- Job: hold a gearmotor in line with the shaft of a laboratory tube rotator, inside its closed housing.
- Datum: the shaft's axis and the flat mounting plate it passes through. Two M4 studs stand through it at ±15 mm, 44 mm below the axis.
- Motor: mounting face 63.5 mm behind the plate; 12 mm boss on the axis; M3 threads at ±15.5 mm, 7 mm below, and at ±7.75 mm, 20.4 mm below. It weighs 226 g, centred about 32 mm behind its face.
- Between plate and motor: a bearing block, 40 mm across, for the first 26 mm; then a 20 mm coupling, from 27 to 50 mm. The coupling allows 1 mm of offset, and its rear set screw is tightened from the side after fitting.
- A power supply's top lies 101.5 mm below the axis.
- Mains wires cross underneath, about 31 mm behind the plate. They must be tied at ±14 mm, away from the coupling.
- Drive torque 0.6 N m; 5 to 40 °C; 3,000 a year.

One strip of 2 mm galvanised steel, 50 mm wide, is laser-cut and folded twice to a Z. Its foot goes down onto the two studs, its floor runs back under the drive, and its rear wall rises to the motor. The floor clears the bearing block by 9 mm, and the open sides leave the coupling's rear set screw in reach.

Folding cannot place the motor as truly as machining would, but the coupling takes 1 mm of offset. A 12.3 mm hole centres the motor's boss.

The motor's weight gives 2.2 N x 95 mm / (41 x 2² / 6) = 8 MPa through the stud holes. The drive torque twists the floor by about 600 x 60 / (80,000 x 133) = 0.0034 rad, or 0.1 mm at the shaft.

Round holes stay at least 4.9 mm from where the bends begin, so folding doesn't pull them oval. Two pairs of 6 x 2.5 mm slots take cable ties, which keep the mains wires under the floor, with steel between them and the coupling.

CAD program (CadQuery, mm):

```python
"""Motor bracket.

The x axis is the shaft's and runs back to the motor, z points up.
The mounting plate's rear face, on which the foot sits, is at x = 33.5.
"""

from math import cos, radians, sin
import cadquery as cq

BOX_FRONT = 28
BOX_T = 1.5
BACKING_T = 4
BRACKET_STUDS = [(-15, -44), (15, -44)]
BRACKET_T, BRACKET_W, BRACKET_FLOOR, BRACKET_TOP, BRACKET_FOOT = 2, 50, -31, 14, -54
TIE_X, TIE_Y, TIE_BRIDGE = 65, 14, 10  # the mains wires are tied under the bracket, through its floor
BLOCK_AT = BOX_FRONT + BOX_T + BACKING_T
BLOCK_L = 26
COUPLING_AT = BLOCK_AT + BLOCK_L + 1
COUPLING_L = 23
COUPLING_HUB = 8
MOTOR_DROP = 7
MOTOR_PCD = 31
MOTOR_SHAFT_L = 21
MOTOR_AT = COUPLING_AT + COUPLING_L - (COUPLING_HUB - 0.5) + MOTOR_SHAFT_L  # each shaft ends 0.5 short of the coupling's disc
MOTOR_SCREWS = [(MOTOR_PCD / 2 * cos(radians(a)), MOTOR_PCD / 2 * sin(radians(a)) - MOTOR_DROP) for a in (0, 180, 240, 300)]


def across(x):
    """The plane across the shaft at x, with y and z as its axes."""
    return cq.Workplane("YZ", origin=(x, 0, 0))


def bend(x, z):
    """Selects the edge across the sheet at x, z."""
    return cq.selectors.NearestToPointSelector((x, 0, z))


front, rear, floor = BLOCK_AT + BRACKET_T, MOTOR_AT - BRACKET_T, BRACKET_FLOOR + BRACKET_T
bracket = (
    cq.Workplane("XZ")
    .polyline([
        (BLOCK_AT, BRACKET_FOOT),
        (front, BRACKET_FOOT),
        (front, BRACKET_FLOOR),
        (MOTOR_AT, BRACKET_FLOOR),
        (MOTOR_AT, BRACKET_TOP),
        (rear, BRACKET_TOP),
        (rear, floor),
        (BLOCK_AT, floor),
    ])
    .close()
    .extrude(BRACKET_W / 2, both=True)
)

# inner and outer radii of the two bends
bracket = bracket.edges(bend(front, BRACKET_FLOOR) + bend(rear, floor)).fillet(BRACKET_T)
bracket = bracket.edges(bend(BLOCK_AT, floor) + bend(MOTOR_AT, BRACKET_FLOOR)).fillet(2 * BRACKET_T)

bracket = bracket.edges("|X").edges("<Z or >Z").fillet(4)

bracket = (
    bracket.copyWorkplane(across(BLOCK_AT))
    .pushPoints(BRACKET_STUDS)
    .circle(4.5 / 2)
    .cutBlind(BRACKET_T)
)
bracket = (
    bracket.copyWorkplane(cq.Workplane("XY", origin=(TIE_X, 0, BRACKET_FLOOR)))
    .rarray(TIE_BRIDGE, 2 * TIE_Y, 2, 2)
    .slot2D(6, 2.5, 90)
    .cutBlind(BRACKET_T)
)
bracket = (
    bracket.copyWorkplane(across(MOTOR_AT))
    .circle(12.3 / 2)
    .pushPoints(MOTOR_SCREWS)
    .circle(3.4 / 2)
    .cutBlind(-BRACKET_T)
)

result = bracket
```
